This cover shuts the belt drive on the right flank of a welding robot's forearm, close to the arc, to IP54. It closes on a 1 mm gasket on a flat face 84 mm from the forearm's middle plane; that face's outline is rounded with radius 57 about the wrist's axis and rises to a hump 120 high some 340 mm behind it. Eleven M4 threads stand, measured forward and up from the wrist's axis, at (−518, −5), (−521, 76), (−404, 109), (−258, 101), (−139, 78), (−29, 56.5), (49.5, −6), (−53, −39.5), (−172, −14), (−314, 10.5) and (−439, −14). The pulleys inside reach 93 from the middle plane; the large one, 82 across, turns about the wrist's axis, and the screw head at its middle reaches 93.4. Nothing may stand out beyond 115, and 500 are made a year.

Spatter and knocks against fixtures rule out thin plastic, and a die for a shell 600 mm long is hard to pay off at 500 a year. So it is sand-cast in A356, rim up over a core, then faced, drilled and painted.

The crown is gently domed, with a radius of 340, and tops out at 101.5. With a 3.5 mm wall the inside stands at 98 in the middle and still clears the large pulley's edge by about 2.5 mm where the dome falls away. The flanks lean inward for draft, and a rounded edge lets the cover slide off a clamp rather than hook on it.

Each screw has a solid boss inside, 6 mm thick under its head, and an 8 mm spot-faced well that sinks the head below the crown. The rim is faced in one cut, so the gasket meets a flat surface.

The model, in FreeCAD:

```python
"""Right cover.

x runs forward, with the wrist's axis at 1084; y runs to the left from the forearm's middle plane, so the cover lies at negative y; z runs up from the wrist's axis.
"""

import math
import FreeCAD as App
import Part
from FreeCAD import Vector

FOREARM_LENGTH = 1084  # x of the wrist's axis
STOCK = 3  # the cut of a seat or pocket begins this much and 1 more above its top; the rim is cast with 2 to face off
CLEAR = {3: 3.4, 4: 4.5, 5: 5.5, 6: 6.6, 8: 9, 10: 11, 12: 13.5}
GASKET = 1
FORK_SIDE = [(577, 4, 22), (640, 8, 30), (775, -195, -198), (FOREARM_LENGTH, 0, 57), (745, -130, 250), (597, 71, 42)]
CHEEK_FACE = 84
COVER_SCREWS = [(566, -5), (563, 76), (680, 109), (826, 101), (945, 78), (1055, 56.5), (1133.5, -6), (1031, -39.5), (912, -14), (770, 10.5), (645, -14)]
COVER_CROWN, COVER_CROWN_R, COVER_FLAT, COVER_WALL, COVER_SCREW_FACE = 101.5, 340, (0, 56), 3.5, 91


def point(axis, level, at):
    """Across X a place is (y, z), across Y it is (x, z), across Z it is (x, y)."""
    u, v = at
    return Vector(*{"X": (level, u, v), "Y": (u, level, v), "Z": (u, v, level)}[axis])


def wheel_arcs(wheels):
    """Start, middle and end of each arc of a band laid counter-clockwise round circles."""
    normals = [math.atan2(b[1] - a[1], b[0] - a[0]) + math.asin((a[2] - b[2]) / math.dist(a[:2], b[:2])) - math.pi / 2 for a, b in zip(wheels, wheels[1:] + wheels[:1])]
    arcs = []
    for (u, v, r), start, end in zip(wheels, normals[-1:] + normals[:-1], normals):
        sweep = (end - start) % math.tau if r > 0 else -((start - end) % math.tau)
        arcs.append([(u + r * math.cos(start + sweep * t), v + r * math.sin(start + sweep * t)) for t in (0, 0.5, 1)])
    return arcs


def band(wheels, axis, level, inset=0):
    """A wire of circles (u, v, radius) and the tangents between them."""
    arcs = [[point(axis, level, at) for at in arc] for arc in wheel_arcs([(u, v, r - inset) for u, v, r in wheels])]
    edges = []
    for arc, following in zip(arcs, arcs[1:] + arcs[:1]):
        edges.append(Part.Arc(*arc).toShape())
        edges.append(Part.LineSegment(arc[2], following[0]).toShape())
    return Part.Wire(edges)


COVER_FACE = CHEEK_FACE + GASKET


def cover_form(wall=0):
    form = Part.makeLoft([band(FORK_SIDE, "Y", COVER_FACE - 2 - wall, wall * 1.3),
                          band(FORK_SIDE, "Y", COVER_CROWN + 2, wall * 1.3 + 2.5)], True, True)
    crown_band = band([(COVER_CROWN - COVER_CROWN_R, z, COVER_CROWN_R) for z in COVER_FLAT], "X", 500, wall)
    form = form.common(Part.Face(crown_band).extrude(Vector(700, 0, 0)))
    crown = []
    for face in form.Faces:
        u0, u1, v0, v1 = face.ParameterRange
        if face.normalAt((u0 + u1) / 2, (v0 + v1) / 2).y > 0.9:
            crown += face.Edges
    # only the crown's outer rim is rounded
    rim = [edge for edge in crown if sum(edge.isSame(other) for other in crown) == 1]
    return form.makeFillet(6 - wall, rim)


def screw_bosses():
    """Drafted bosses round the screws, each with its seam turned into the wall."""
    level = COVER_FACE - 8
    rim = band(FORK_SIDE, "Y", level)
    up = Vector(0, 1, 0)
    bosses = []
    for at in COVER_SCREWS:
        foot = point("Y", level, at)
        outward = rim.distToShape(Part.Vertex(foot))[1][0][0] - foot
        outward.normalize()
        boss = Part.makeCone(5.8, 7, 30)
        boss.Placement = App.Placement(foot, App.Rotation(outward, up.cross(outward), up, "ZXY"))
        bosses.append(boss)
    return bosses


def cover_casting():
    hollow = cover_form(COVER_WALL).cut(screw_bosses())
    return cover_form().cut(hollow).mirror(Vector(0, 0, 0), Vector(0, 1, 0))


def screw_cylinders(d, start, end):
    """Cylinders at the cover's screws, from one y down to another."""
    return [Part.makeCylinder(d / 2, start - end, point("Y", start, at), Vector(0, -1, 0)) for at in COVER_SCREWS]


cover = cover_casting()
cover = cover.cut(Part.makeBox(3000, 20, 3000, Vector(-1500, -COVER_FACE, -1500)))
cover = cover.cut(screw_cylinders(8, -COVER_SCREW_FACE, -COVER_CROWN + STOCK - (STOCK + 1)))
cover = cover.cut(screw_cylinders(CLEAR[4], -COVER_FACE + 0.5, -(COVER_SCREW_FACE + 1)))

result = cover
Part.show(result)
```
